At the tip of a drone's arm, one part must join the rotor's electronics housing and a spray-nozzle hanger to the arm tube. 600 are needed a year.

Datum: the rotor shaft's line on the tube axis; x outward, z up.

1. The tube is 40 mm outside and ends at x = 43, where a 47 mm lamp rim begins.
2. The housing has a flat underside at z = 24 and takes M4 screws at x = -38 and 35, y = ±16.5.
3. The hanger has a flat flange at z = -36 and M4 screws at (-17, -7) and (17, 7).
4. Leads rise from the tube through an 18 mm way at x = 24.
5. 4 mm pins, driven in from both sides at x = 37, z = 0, keep the rotor upright.
6. The rotor lifts with up to 294 N and twists with 14 N m about its shaft.
7. It must come off a used tube without damage once the lamp is out, and resist farm chemicals.

The tube seat, the upper flat and the lower flat all run along the tube, so one constant section serves. At 600 pieces of 90 mm, about 54 m a year, an extrusion die costs less than milling each from a block.

The section is a 47 mm sleeve round the 40 mm tube, with a 42 mm wide pad above and a 26 mm jaw below. A 2 mm slit through the jaw makes it a clamp. Three M4 screws at x = -38, 0 and 36 close it. The hanger's flange bridges the slit, with one screw in each half of the jaw, and would hold it shut. So the hanger goes on after the clamp is closed, and comes off before the clamp is slackened. Then, with the pins, the lamp, and the leads with their grommet out, the mount slides off.

The pad threads are 8.1 mm deep. Their drill holes stop about 0.9 mm short of the tube seat. The 18 mm lead way and the 4 mm pin hole are drilled, and two 8 × 30 mm windows are milled through the sides. 6061 extrudes well. It is left bare, so its life among farm chemicals is to be tested.

CAD program (CadQuery, mm):

```python
"""Motor mount."""

import math

import cadquery as cq

PITCH = {3: 0.5, 4: 0.7, 5: 0.8, 6: 1, 8: 1.25, 10: 1.5, 12: 1.75}
CLEAR = {3: 3.4, 4: 4.5, 5: 5.5, 6: 6.6, 8: 9}
TUBE_D = 40
SLEEVE_D = 47
MOUNT_FROM, MOUNT_TO, PAD_W, PAD_Z, JAW_W, JAW_Z, SLIT = -47, 43, 42, 24, 26, -36, 2
WINDOWS_X, WINDOW = (-22, 23), (8, 30)
CLAMP_X, CLAMP_Z = (-38, 0, 36), -29.5
PAD_SCREWS = [(x, y) for x in (-38, 35) for y in (-16.5, 16.5)]
STEM_SCREWS, PAD_TAP, STEM_TAP = [(-17, -7), (17, 7)], 8.1, 7.5
FEED_X, FEED_D = 24, 18  # the leads rise here into the wiring bay beside the controller
TIP_PIN, TIP_PIN_X = (4, 10), 37  # through mount, tube and lamp: it keeps the rotor upright
UP = 1
DOWN = -1


def core_depth(m, depth):
    """How deep the tap drill goes under a blind thread."""
    return depth + 1.5 * PITCH[m] + 0.1


def tapped(points, z, way, m, depth):
    """Cutters for blind threads that start at height z."""
    start = cq.Workplane("XY", origin=(0, 0, z))
    thread = start.pushPoints(points).circle(m / 2).extrude(way * depth)
    core = (
        cq.Workplane("XY", origin=(0, 0, z))
        .pushPoints(points)
        .circle((m - PITCH[m]) / 2)
        .extrude(way * core_depth(m, depth))
    )
    return thread.union(core)


def mount_body():
    r = SLEEVE_D / 2
    pad_y, jaw_y = PAD_W / 2, JAW_W / 2
    # where the sides of the pad and the jaws meet the sleeve
    pad_foot = math.sqrt(r**2 - pad_y**2)
    jaw_foot = -math.sqrt(r**2 - jaw_y**2)
    length = MOUNT_TO - MOUNT_FROM
    tube = cq.Workplane("YZ", origin=(MOUNT_FROM, 0, 0)).circle(TUBE_D / 2).extrude(length)
    return (
        cq.Workplane("YZ", origin=(MOUNT_FROM, 0, 0))
        .moveTo(-pad_y, PAD_Z)
        .lineTo(pad_y, PAD_Z)
        .lineTo(pad_y, pad_foot)
        .threePointArc((r, 0), (jaw_y, jaw_foot))
        .lineTo(jaw_y, JAW_Z)
        .lineTo(-jaw_y, JAW_Z)
        .lineTo(-jaw_y, jaw_foot)
        .threePointArc((-r, 0), (-pad_y, pad_foot))
        .close()
        .extrude(length)
        .edges("|X")
        .fillet(1)
        .cut(tube)
    )


windows = (
    cq.Workplane("XZ")
    .pushPoints([(x, 0) for x in WINDOWS_X])
    .slot2D(WINDOW[1], WINDOW[0], 90)
    .extrude(SLEEVE_D, both=True)
)
slit = cq.Workplane("XY", origin=(MOUNT_FROM, -SLIT / 2, JAW_Z)).box(
    MOUNT_TO - MOUNT_FROM, SLIT, -JAW_Z, centered=False
)
feed = cq.Workplane("XY").center(FEED_X, 0).circle(FEED_D / 2).extrude(PAD_Z)
tip_pin = (
    cq.Workplane("XZ").center(TIP_PIN_X, 0).circle(TIP_PIN[0] / 2).extrude(SLEEVE_D, both=True)
)
clamps = [(x, CLAMP_Z) for x in CLAMP_X]
clamp_clear = cq.Workplane("XZ").pushPoints(clamps).circle(CLEAR[4] / 2).extrude(JAW_W)
clamp_thread = cq.Workplane("XZ").pushPoints(clamps).circle(4 / 2).extrude(-JAW_W)

mount = (
    mount_body()
    .cut(windows)
    .cut(slit)
    .cut(feed)
    .cut(tip_pin)
    .cut(clamp_clear)
    .cut(clamp_thread)
    .cut(tapped(PAD_SCREWS, PAD_Z, DOWN, 4, PAD_TAP))
    .cut(tapped(STEM_SCREWS, JAW_Z, UP, 4, STEM_TAP))
)

result = mount
```
